- Floor and far wall of a junction box that rides on a robot's forearm, 400 a year.
- Datum: a point on the underside of the floor; x along the forearm, y to the far side, z up.
- Forearm: four M5 screws at x 48 and 100, y ±15, on 10 mm spacers.
- A removable hood closes the other sides. Its inner faces lie at x −35 and 116, y −42, z 168. M4 screws enter it at x 10 and 100: through the near wall at z 14, through the roof at y 30.
- Far wall at y 44: a lid, 128 × 116, centred at x 40, z 88, with M4 screws at ±56, ±50. A hand must reach the plugs behind it.
- An M5 earth stud is needed on the floor.
- Environment: cardboard dust, constant swinging, cables that tug.

With the hood off, the fitter should have the box open on four sides, so this piece is a folded strip: a near lip, the floor, the far wall and a top lip. Three bends in 2 mm DC01 make it, with no welding.

The lips are 22 mm high and lie inside the hood, which screws onto them. The strip is 150 mm long, 0.5 mm short of the hood's end walls on each side. The near lip is notched at its ends to clear the hood's rounded corners. Left open, this would let cardboard dust in: through a 0.5 mm slit along both ends, and through a hole of about 2 × 4 mm in the floor at each notch. So liquid gasket fills them all, laid from outside once the hood is screwed on; the hood would wipe off a bead laid earlier. It is a neutral-curing silicone paste, which doesn't corrode the contacts in the box. Whoever takes the hood off cuts the silicone with a knife, and lays it afresh afterwards.

The far wall has an opening of 96 × 90 mm, so the plugs can be pulled without taking the hood off. The lid overlaps it by 13 mm or more all round.

Sheet this thin holds no M4 thread under shaking. Eight reamed 5.4 mm holes take clinch nuts instead: two in each lip and four round the opening. A 5 mm hole takes a clinched earth stud. The steel is powder-coated, but powder under the stud would cut the box off from earth. So nuts and stud are pressed into the bare steel first; their threads, and a spot 12 mm across round the stud for the cable lug, are masked.

The model, in build123d:

```python
"""Box base."""

import math
from collections import namedtuple
from build123d import *

UP = (0, 0, 1)
DOWN = (0, 0, -1)
FRONT = (1, 0, 0)
FAR = (0, 1, 0)
NEAR = (0, -1, 0)


def corners_of(dx, dy):
    return [(dx, dy), (-dx, dy), (-dx, -dy), (dx, -dy)]


PITCH = {3: 0.5, 4: 0.7, 5: 0.8, 6: 1, 8: 1.25, 10: 1.5, 12: 1.75, 14: 2}
CLEAR = {3: 3.4, 4: 4.5, 5: 5.5, 6: 6.6, 8: 9, 10: 11, 14: 15.5}
TAP_DRILL = {3: 2.5, 4: 3.3, 5: 4.2, 6: 5, 8: 6.8, 10: 8.5, 12: 10.2, 14: 12}
DRILL_POINT = 140
BOX_FEET = [(x, y) for x in (48, 100) for y in (-15, 15)]


def on(origin, out, x_dir=None):
    """A plane at origin whose z points along out."""
    return Plane(origin, x_dir=x_dir or (FAR if abs(Vector(out).X) > 0.99 else (Vector(FRONT) - Vector(out) * Vector(out).X).normalized()), z_dir=out)


def stretches(points, closed=True):
    """Lines and arcs (start, middle or None, end) through points; a third number rounds that corner, or chamfers it if negative."""
    knots = []
    for k, point in enumerate(points):
        here, size = Vector(*point[:2]), point[2] if len(point) > 2 else 0
        if not size or not closed and k in (0, len(points) - 1):
            knots.append((here, None, here))
            continue
        back, ahead = ((Vector(*points[(k + step) % len(points)][:2]) - here).normalized() for step in (-1, 1))
        half = math.radians(back.get_angle(ahead)) / 2
        leg = size / math.tan(half) if size > 0 else -size
        crown = here + (back + ahead).normalized() * (size / math.sin(half) - size) if size > 0 else None
        knots.append((here + back * leg, crown, here + ahead * leg))
    found = [part for k, knot in enumerate(knots) for part in (knot, (knot[2], None, knots[(k + 1) % len(knots)][0]))]
    return [part for part in (found if closed else found[:-1]) if (part[0] - part[2]).length > 1e-6]


def outline(points, plane=Plane.XY):
    return plane * Face(Wire([Edge.make_three_point_arc(a, m, b) if m else Edge.make_line(a, b) for a, m, b in stretches(points)]))


def oblong(x0, x1, y0, y1, radius=0):
    return [(x0, y0, radius), (x1, y0, radius), (x1, y1, radius), (x0, y1, radius)]


def raise_from(points, plane, height, draft=0, mode=Mode.ADD):
    """Extrudes an outline along the plane's z, or against it if height is negative."""
    return extrude(outline(points, plane), abs(height), dir=plane.z_dir * math.copysign(1, height), taper=draft, mode=mode)


Cut = namedtuple("Cut", "kind at out size depth rise through extra", defaults=(0, False, 0))


def drilled(at, out, d, depth, through=True):
    return Cut("drill", at, out, d, depth, 0, through)


def reamed(at, out, d, depth, through=False):
    return Cut("ream", at, out, d, depth, 0, through)


def core_drill(cut):
    """Diameter and depth of the drilling under a tap or a reamer."""
    if cut.kind == "tap":
        return TAP_DRILL[cut.size] if cut.extra == PITCH.get(cut.size) else cut.size - cut.extra, cut.depth + 2 * cut.extra
    return round(cut.size - 0.2, 1), cut.depth + 1


def cutter(cut):
    """The metal that a feature takes away."""
    place = on(cut.at, cut.out)
    if isinstance(cut.size, tuple):
        return Solid.extrude(outline(oblong(-cut.size[0] / 2, cut.size[0] / 2, -cut.size[1] / 2, cut.size[1] / 2, cut.extra), place), place.z_dir * cut.rise)
    r, cone = cut.size / 2, 1 / math.tan(math.radians(DRILL_POINT / 2))
    if cut.kind == "face":
        side = [(r, cut.rise), (r, 0), (0, 0)]
    elif cut.kind == "pocket":
        side = [(r, cut.rise), (r, -cut.depth, cut.extra), (0, -cut.depth)]
    elif cut.kind == "seat":
        side = [(r + cut.extra, 0)] * (cut.extra > 0) + [(r, -cut.extra), (r, -cut.depth), (0, -cut.depth)]
    elif cut.through:
        side = [(r, 0), (r, -cut.depth), (0, -cut.depth)]
    elif cut.kind == "drill":
        side = [(r, 0), (r, -cut.depth), (0, -cut.depth - r * cone)]
    else:
        d, deep = core_drill(cut)
        side = [(r, 0), (r, -cut.depth), (d / 2, -cut.depth), (d / 2, -deep), (0, -deep - d / 2 * cone)]
    return Solid.revolve(place * outline([(0, side[0][1]), *side], Plane.XZ), 360, Axis(place.origin, place.z_dir))


def machine(cuts):
    """Takes the features off the part in hand: faces first, then pockets and seats, then holes."""
    for kinds in (("face",), ("pocket",), ("seat",), ("drill", "ream", "tap")):
        if tools := [cutter(cut) for cut in cuts if cut.kind in kinds]:
            add(tools, mode=Mode.SUBTRACT)


def holes_through(points, top, thread, depth):
    return [drilled((*p, top), UP, CLEAR[thread], depth) for p in points]


BOX_X = (-37, 118)
BOX_HALF = 44
BOX_H = 170
BOX_T = 2
BOX_LIP = 22
BOX_BEND = 2 * BOX_T  # outer radius
HOOD_SCREWS, HOOD_SCREW_IN = (10, 100), 14  # along x; from the edge
BASE_IN, CLINCH_HOLE = BOX_T + 0.5, 5.4  # of the base's ends from the hood's outside; for an M4 clinch nut
HATCH_AT, HATCH, LID_SCREWS = (40, 88), oblong(-48, 48, -45, 45, 8), corners_of(56, 50)  # in the far wall, over the plugs
BASE_EARTH = (12, 14)
CLINCH_HOLES = [*[reamed((x, BOX_T - BOX_HALF, HOOD_SCREW_IN), NEAR, CLINCH_HOLE, BOX_T, True) for x in HOOD_SCREWS],
                *[reamed((x, BOX_HALF - HOOD_SCREW_IN, BOX_H - BOX_T), UP, CLINCH_HOLE, BOX_T, True) for x in HOOD_SCREWS],
                *[reamed((HATCH_AT[0] + x, BOX_HALF, HATCH_AT[1] + z), FAR, CLINCH_HOLE, BOX_T, True) for x, z in LID_SCREWS]]
BOX_BASE_CUTS = [*holes_through(BOX_FEET, BOX_T, 5, BOX_T), *CLINCH_HOLES, reamed((*BASE_EARTH, 0), DOWN, 5, BOX_T, True)]

t, near, top = BOX_T, BOX_T - BOX_HALF, BOX_H - BOX_T
with BuildPart() as base:
    raise_from([(near, BOX_LIP), (near, 0, BOX_BEND), (BOX_HALF, 0, BOX_BEND), (BOX_HALF, top, BOX_BEND), (BOX_HALF - BOX_LIP, top), (BOX_HALF - BOX_LIP, top - t),
                (BOX_HALF - t, top - t, t), (BOX_HALF - t, t, t), (near + t, t, t), (near + t, BOX_LIP)], Plane.YZ.offset(BOX_X[0] + BASE_IN), BOX_X[1] - BOX_X[0] - 2 * BASE_IN)
    for x in (BOX_X[0], BOX_X[1] - BOX_BEND):  # the near lip clears the hood's bends; liquid gasket fills the holes this leaves in the floor
        raise_from(oblong(x, x + BOX_BEND, near, near + BOX_BEND), Plane.XY, BOX_LIP, mode=Mode.SUBTRACT)
    raise_from(HATCH, on((HATCH_AT[0], BOX_HALF, HATCH_AT[1]), FAR), -t, mode=Mode.SUBTRACT)
    machine(BOX_BASE_CUTS)

result = base.part
```
